The rear of a robot's large joint holds its drive board and wires and needs a removable cover, splash-tight and smooth to a passing hand, 3,000 a year. Heights are along the joint's axis from its output face: the housing's rim is 150 mm across and slopes 20°, crossing the axis at 143.2 mm and highest toward 0°, with a 2 mm foam gasket on it that should be squeezed by a third. Six posts with M3 threads stand at radius 63 mm, with tops at 176 mm (35° and 325°), 171 mm (90° and 270°) and 166 mm (145° and 215°), while wires arch up to 174 mm within 40 mm of the axis, on the side toward 0°.

A domed shell that follows a sloping rim is costly to machine but simple to mould. At 3,000 a year a mould pays, and PP coloured in the mass needs no paint.

The wall is 2.2 mm. The top stands at 179 mm on the axis and falls away by 5°, which clears the wires and follows the three heights of the posts. The sides lean inward, so the cap leaves its mould, and the shoulder is rounded for hands.

Screw heads sink into six pockets 5 to 6.5 mm deep. Each 2 mm floor has a 4.5 mm hole for a brass sleeve, so the screw clamps metal on the post and the plastic does not creep under it.

The posts also set the gasket's height, 1.35 mm. A skirt runs over the gasket and onto the housing with 0.35 mm of play, and centres the cap.

A passing hand would feel the skirt's lower outer edge and the rims of the six pockets if they were sharp, so both have a radius of 0.5 mm. The pockets' floors meet their sides with the same radius, so each rim runs round without a corner. At 8 mm wide, the pockets still leave 7 mm flat for the sleeve's 6.5 mm collar.

The model, in CadQuery:

```python
"""Large cap."""

import math
import cadquery as cq

RIM_SLOPE, RIM_OVER_PORT = 20, 2.5
CAP_WALL, CAP_LIP, CAP_LIP_HEIGHT = 2.2, 1.5, 3
CAP_SKIRT, CAP_PLAY = 2.7, 0.35  # the lip runs on over the gasket and centres the cap on the housing
CAP_POCKET, CAP_POCKET_DEPTH, CAP_FLOOR = 8, 6, 2
CAP_EDGE = 0.5  # radius where a passing hand would feel an edge, and in the pockets' corners
CAP_HOLE = 4.5
CAP_CROWN = ((0, 0), (0.015, 0.36), (0.042, 0.69), (0.11, 0.925), (0.24, 1))  # inset, height
GASKET_FITTED = 1.35


class Large:
    """One size of joint. z runs from the output face toward the cap, x toward the side port."""

    r = 75
    out = 93  # output face to the port's axis
    length = 179  # over the cap, on the axis
    crown = 5  # degrees by which the cap's top falls away from the port
    cap_screw_r = 63
    cap_posts = ((35, 20), (90, 35), (145, 50), (215, 50), (270, 35), (325, 20))  # angle, length
    rim_z = out + r + RIM_OVER_PORT - r * math.tan(math.radians(RIM_SLOPE))  # on the axis


def polar(r, angle, z=0):
    return (r * math.cos(math.radians(angle)), r * math.sin(math.radians(angle)), z)


def cap_seats(s):
    """Where the cap lies on its posts."""
    rise = lambda angle: round(polar(s.cap_screw_r, angle)[0] * math.tan(math.radians(s.crown)))
    return [cq.Location(polar(s.cap_screw_r, a, s.length + rise(a) - CAP_POCKET_DEPTH - CAP_FLOOR), (0, 0, a)) for a, _ in s.cap_posts]


def cut_at_seats(s, body, tool):
    for seat in cap_seats(s):
        body = body.cut(tool.val().moved(seat))
    return body


def cap_section(r, z, slope):
    """A circle as seen along the axis, lying on a sloping plane."""
    plane = cq.Plane(origin=(0, 0, z), xDir=(1, 0, slope), normal=(-slope, 0, 1))
    return cq.Workplane(plane).ellipse(r * math.hypot(1, slope), r).val()


def cap_crown(s, wall, start):
    slope, fall, top = math.tan(math.radians(RIM_SLOPE)), math.tan(math.radians(s.crown)), s.length - wall
    return [cap_section(s.r * (1 - inset) - wall * (1 - 3 * inset), start + (top - start) * rise, slope + (fall - slope) * rise) for inset, rise in CAP_CROWN]


def cap_underside(s):
    return s.rim_z + GASKET_FITTED / math.cos(math.radians(RIM_SLOPE))


def cap_pocket(width, z, corner=0):
    """corner: radius between floor and sides, which lets the rim run round without a corner."""
    pocket = (
        cq.Workplane("XY", origin=(width, 0, z))
        .slot2D(3 * width, width)
        .extrude(CAP_POCKET_DEPTH + CAP_FLOOR + 2 - z, taper=-3)
    )
    if corner:
        pocket = pocket.faces("<Z").edges().fillet(corner)
    return pocket


def cap_outside(s):
    z, slope = cap_underside(s), math.tan(math.radians(RIM_SLOPE))
    lip = cq.Solid.makeLoft([
        cap_section(s.r + CAP_LIP, z - CAP_SKIRT, slope),
        cap_section(s.r + CAP_LIP - 0.1, z + CAP_LIP_HEIGHT - 0.6, slope),
        cap_section(s.r + 0.3, z + CAP_LIP_HEIGHT, slope),
    ], True)
    body = cq.Workplane(obj=lip).faces("<Z").edges().fillet(CAP_EDGE)  # the skirt's lower edge
    body = body.union(cq.Solid.makeLoft(cap_crown(s, 0, z + CAP_LIP_HEIGHT)))
    body = cut_at_seats(s, body, cap_pocket(CAP_POCKET, CAP_FLOOR, CAP_EDGE))
    crown = max(body.faces("not %PLANE").vals(), key=lambda face: face.Area())
    return body.newObject([edge for rim in crown.innerWires() for edge in rim.Edges()]).fillet(CAP_EDGE)  # the pockets' rims


def cap_inside(s):
    z, slope = cap_underside(s), math.tan(math.radians(RIM_SLOPE))
    room = cq.Workplane(obj=cq.Solid.makeLoft(cap_crown(s, CAP_WALL, z)))
    room = cut_at_seats(s, room, cap_pocket(CAP_POCKET + 3, 0))
    return room.union(cq.Solid.makeLoft([
        cap_section(s.r + CAP_PLAY + 0.1, z - CAP_SKIRT, slope),
        cap_section(s.r + CAP_PLAY, z, slope),
    ]))


s = Large

part = cap_outside(s).cut(cap_inside(s))
hole = cq.Workplane("XY").circle(CAP_HOLE / 2).extrude(CAP_FLOOR)

result = cut_at_seats(s, part, hole)
```
